A driver's roof hangs forward from two upright posts, each 70 mm wide and 140 mm deep, and has to bear 60 kN of fallen rock. Four ribs, one flat against each side of each post, carry the roof plate. From the posts' axis the roof's rims begin 1292 mm ahead and 142 mm behind, and both are 55 mm deep; the load acts 575 mm ahead, 15 kN to a rib. When the roof is lowered, the posts' guides end 240 mm under the roof plate, and the seat is 960 mm under it. The driver's head, in a helmet about 220 mm wide, is then about 300 mm ahead of the posts' axis and midway between the posts, whose axes are 320 mm apart. The yearly need is 160.

This is a cantilever, so its depth follows the bending moment: 220 mm at the post, tapering to 38 and then 25 mm at the front, where little moment is left. For the driver's sake only two ribs share the 60 kN, so at the post's front face each bears 30 kN × 505 mm = 15.2 kNm, and 20 mm plate 220 mm deep takes it with 94 MPa, without counting the roof plate's help.

More depth isn't free: the lowered roof would land on the guides, which are now 20 mm clear. Behind the post the rib runs down to the rim's 55 mm.

Of the brief's four ribs, the two on the posts' inner sides are left out, so 80 a year are needed instead of 160. When the roof is lowered, a rib is about 182 mm deep beside the driver's head, so its edge hangs at eye height, and two inner ribs, only 230 mm apart, would leave his helmet about 5 mm at each side. The outer two stand 390 mm apart. From 100 to 500 mm ahead of the posts' axis, 30 mm of flame-resistant foam is glued to their inner faces and round their lower edges after painting. That leaves the helmet 55 mm at each side, and the foam ends 20 mm ahead of the guides.

The canopy's designer is asked to leave out the inner ribs, and to lay the roof lamp's cable, which runs down the outside of one rib, 10 mm further out. The lifting cylinder's two lugs hang from the roof plate midway between the posts, where it loses the inner ribs' support. So they are to grow from 110 to 250 mm wide, and be welded to the posts over a depth of 50 mm.

It is laser-cut from S355. The flat face lies on the post over 110 × 220 mm, as the tube's corners are rounded to 15 mm, so the welds run along the edges of a large area and the post isn't cut.

The part in CadQuery (millimetres):

```python
"""Roof rib. y runs backward, with the posts' axis at y = 1650; the roof plate's underside is at z = 1840."""

import cadquery as cq

BULKHEAD_Y = 1730
POST = (70, 140, 10)
SLEEVE = (90, 160, 8)
ROOF_RIB_T = 20
POST_Y = BULKHEAD_Y - SLEEVE[1] / 2
ROOF_Z = 1840
ROOF_Y = (350, 1800)
SKIRT_H = 55


def make_roof_rib():
    # One is welded flat on the outer side of each post; foam covers it beside the driver's head
    y0, y1, y2, y3 = ROOF_Y[0] + 8, POST_Y - POST[1] / 2, POST_Y + POST[1] / 2, ROOF_Y[1] - 8
    return (
        cq.Workplane("YZ")
        .polyline([
            (y0, ROOF_Z),
            (y0, ROOF_Z - 25),
            (y0 + 110, ROOF_Z - 38),
            (y1, ROOF_Z - 220),
            (y2, ROOF_Z - 220),
            (y3, ROOF_Z - SKIRT_H),
            (y3, ROOF_Z),
        ])
        .close()
        .extrude(ROOF_RIB_T)
    )


result = make_roof_rib()
```
